Design the pieces that hold the foot of a lift ram under the deck of a pallet truck. There are two per truck, one each side of the ram, so 600 a year.

Take the ram's foot pin as datum. The pin is 16 mm in diameter and lies across the truck. The deck's flat underside is 168 above it, and the floor 68 below. The ram's eye is 55 wide. The ram pushes down with up to 22 kN, when the relief valve opens, and leans up to 2° fore and aft as it lifts.

Ahead of the pin, a steered wheel unit swings to within 31 mm of the pin's centre. Behind it, the fork carriage comes to within 39 mm. The deck is weldable steel, 12 thick. The ram passes up through a slot in it, 56 wide and centred on the ram, which runs past the pin fore and aft. Indoor use, dry.

The ram's push puts each plate in tension: 11 kN between pin and deck. A flat S355 plate, laser-cut, does this with no bends.

It is 12 thick and 48 wide, with a round end of radius 24 about the pin. At the hole the net section carries 11,000/((48 - 16) × 12) = 29 MPa, and the pin bears on the plate at 11,000/(16 × 12) = 57 MPa. The width lies fore and aft because the leaning ram pushes that way: 11,000 × sin 2° × 168 is 65 N m at the deck, or about 14 MPa. It also leaves 7 mm to the wheel unit and 15 to the carriage.

The sides run straight up, so the weld gets the full 48. The plates stand 56 apart to take the eye, so their inner faces are flush with the edges of the deck's slot, and no fillet fits there. A fillet on the outside alone would be bent open at its root. So the inner top edge, drawn square, is ground to a 6 mm bevel before welding, then filled and dressed flush; a fillet runs along the outside. With 4 mm of throat on each side the pull is 11,000/(2 × 4 × 48) = 29 MPa. Both plates' holes are reamed in line after welding, because weld pull would otherwise tilt the pin. A 0.5 chamfer leads the pin in.

The part in CadQuery (millimetres):

```python
"""Hanger. The origin is the pin's centre, in the middle of the plate; y is up, toward the deck, and z lies across the truck."""

import cadquery as cq

PLATE = 12  # the frames' plate
PIN = 16
PIN_LEAD = 0.5
RAM_FOOT = (84, 68)
DECK_Z = 236

hanger = (
    cq.Workplane("XY")
    .moveTo(-24, 0)
    .threePointArc((0, -24), (24, 0))
    .lineTo(24, DECK_Z - RAM_FOOT[1])
    .lineTo(-24, DECK_Z - RAM_FOOT[1])
    .close()
    .extrude(PLATE / 2, both=True)
    .faces(">Z")
    .workplane(origin=(0, 0, 0))
    .hole(PIN)
    .edges(cq.selectors.RadiusNthSelector(0))
    .chamfer(PIN_LEAD)
)

result = hanger
```
